A drone that lands on its tail has a flat, detachable stand, a low triangle that reaches 388 mm to each side of the centre. Two of these skins are bonded to its 6 mm thick filling and carry most of its bending. Positions are distance from the centre and height above the ground. The edge to follow falls from 165 mm high at 50 mm out to 3 mm at the toe. The tail fills a notch in the middle, 19 mm to each side at 22 mm up and 40 mm at 150 mm up. Pin bosses 11.6 mm across stand 50.5 mm out, from 153 mm up. Each half's foam has round holes 96, 62, 38 and 24 mm across, centred at (105, 69), (192, 48), (248, 35) and (288, 25). They must breathe and drain. Solid toe pieces stiffen both edges from 200 mm out. A bad landing puts 88 N on one toe. Outdoor use; 600 a year.

Sun and rain pick the material: ASA keeps its strength outdoors without paint. Sheet of 0.3 mm, cut by laser, needs no tool.

The hardest place is beside the 62 mm hole, where only the strips above and below it are backed by foam. There 88 N at 196 mm gives 17 N m. Over 77 mm between the strips that is about 220 N, and the lower strip, 12.7 mm high on two skins, sees about 29 MPa. That is bearable for a rare landing, but leaves no room for thinner sheet.

The skin stops 14 mm short of each toe, so the solid foot takes the wear, and its lower edge arches 8 mm clear of the ground near the middle. Steps at the notch clear the pin bosses. Four 1.5 mm holes sit near the floors of the foam's holes on one half only. The second skin, turned round, serves the other half, so both are the same piece.

The model, in CadQuery:

```python
"""Stand skin."""

import cadquery as cq

POD = [(10, 64, 17), (60, 73, 25), (120, 84, 35), (176, 93, 44), (250, 103, 50), (330, 108, 50), (420, 111, 50), (490, 111, 50), (550, 108, 49), (612, 100, 45)]
TAIL_Z = 22
STAND_REACH, STAND_TOP, STAND_ARCH, STAND_TOE, STAND_FOOT = 388, 165, 8, 3, 345
STAND_SKIN = 0.3
STAND_HOLES = [(105, 69, 96), (192, 48, 62), (248, 35, 38), (288, 25, 24)]  # y, z, diameter, in the core
STAND_VENT_D = 1.5
GUIDE_Y = 50.5


def fair(table, s, column=1):
    """The value at s on a fair curve through a table's rows, which never overshoots them."""
    at, value = [row[0] for row in table], [row[column] for row in table]
    rates = [(v - u) / (b - a) for a, b, u, v in zip(at, at[1:], value, value[1:])]
    slopes = [rates[0], *(2 * p * q / (p + q) if p * q > 0 else 0 for p, q in zip(rates, rates[1:])), rates[-1]]
    k = min(max(sum(a <= s for a in at) - 1, 0), len(rates) - 1)
    step = at[k + 1] - at[k]
    t = (s - at[k]) / step
    return (1 + 2 * t) * (1 - t) ** 2 * value[k] + t * (1 - t) ** 2 * step * slopes[k] + t * t * (3 - 2 * t) * value[k + 1] + t * t * (t - 1) * step * slopes[k + 1]


def stand_top(y):
    """Height of the middle stand's upper edge."""
    return STAND_TOE + (STAND_TOP - STAND_TOE) * (STAND_REACH - y) / (STAND_REACH - GUIDE_Y)


def stand_notch(wider=0):
    """The edge that follows the pod, from the tail up."""
    return [(fair(POD, z, 2) + 0.6 + wider, z) for z in (TAIL_Z, 70, 120, 150, STAND_TOP)]


def both_ways(half):
    return half + [(-y, z) for y, z in half[::-1]]


end, nub = STAND_REACH - 14, STAND_TOP - 12.3
clear = GUIDE_Y + 6.2
notch = stand_notch(0.2)
half = [(notch[0][0], TAIL_Z - 0.4), *notch[1:-1], (fair(POD, nub, 2) + 0.8, nub), (clear, nub), (clear, stand_top(clear)), (end, stand_top(end)), (end, 0.3), (STAND_FOOT + 20, 0.3), (40, STAND_ARCH)]
skin = (
    cq.Workplane("XY")
    .polyline(both_ways(half))
    .close()
    .pushPoints([(-y, z - d / 2 + STAND_VENT_D) for y, z, d in STAND_HOLES])
    .circle(STAND_VENT_D / 2)  # each skin vents and drains the holes of one core
    .extrude(STAND_SKIN)
)

result = skin
```
